An ABS housing is held to an aluminium frame by two M2 screws, and the plastic would creep and crack if it took their clamping force, about 500 N each. Something round each screw has to carry that force instead, and also centre the housing. Measured from the frame's face, a seat of 3.05 mm goes 2 mm down into the frame, and the screw's washer, 4.5 mm across, bears at 16.5 mm above it. The hole in the housing is 3.2 mm at its narrowest, just under the washer. Everything stays dry under a glove, but the housing comes off for service. With two per hand, we need 1,200 a year.

A short steel tube does both jobs. Standard stainless tube of 3 mm outside with a 0.4 mm wall fits the 3.05 mm seat as bought and lets an M2 screw through its 2.2 mm bore. Sawing it and facing the ends is then all the work.

The length is 2 + 16.5 = 18.5 mm, so the end comes flush with the plastic under the washer. The washer lands on steel and only just keeps the housing down. The tube's section is π/4 × (3² − 2.2²) = 3.3 mm², so 500 N gives 153 MPa, which 304 stands.

With 2 mm in the frame, the tube stands upright by itself and locates the housing with 0.1 mm of play all round. It lifts out again at service.

The model, in CadQuery:

```python
"""Housing sleeve. Z starts at the end under the washer, 16.5 mm above the frame's face, and runs down into the frame.

FRAME_Y and HOUSING_SEAT are places across the hand: the frame's face is at -8, and the washer bears at -24.5.
"""

import cadquery as cq

FRAME_Y = (-8, 22.5)
HOUSING_SEAT = -24.5
HOUSING_SLEEVE = (2.2, 3)
HOUSING_SLEEVE_SUNK = 2
HOUSING_SLEEVE_L = FRAME_Y[0] + HOUSING_SLEEVE_SUNK - HOUSING_SEAT


def tube(bore, outside, length):
    return cq.Workplane("XY").circle(outside / 2).circle(bore / 2).extrude(length)


result = tube(*HOUSING_SLEEVE, HOUSING_SLEEVE_L)
```
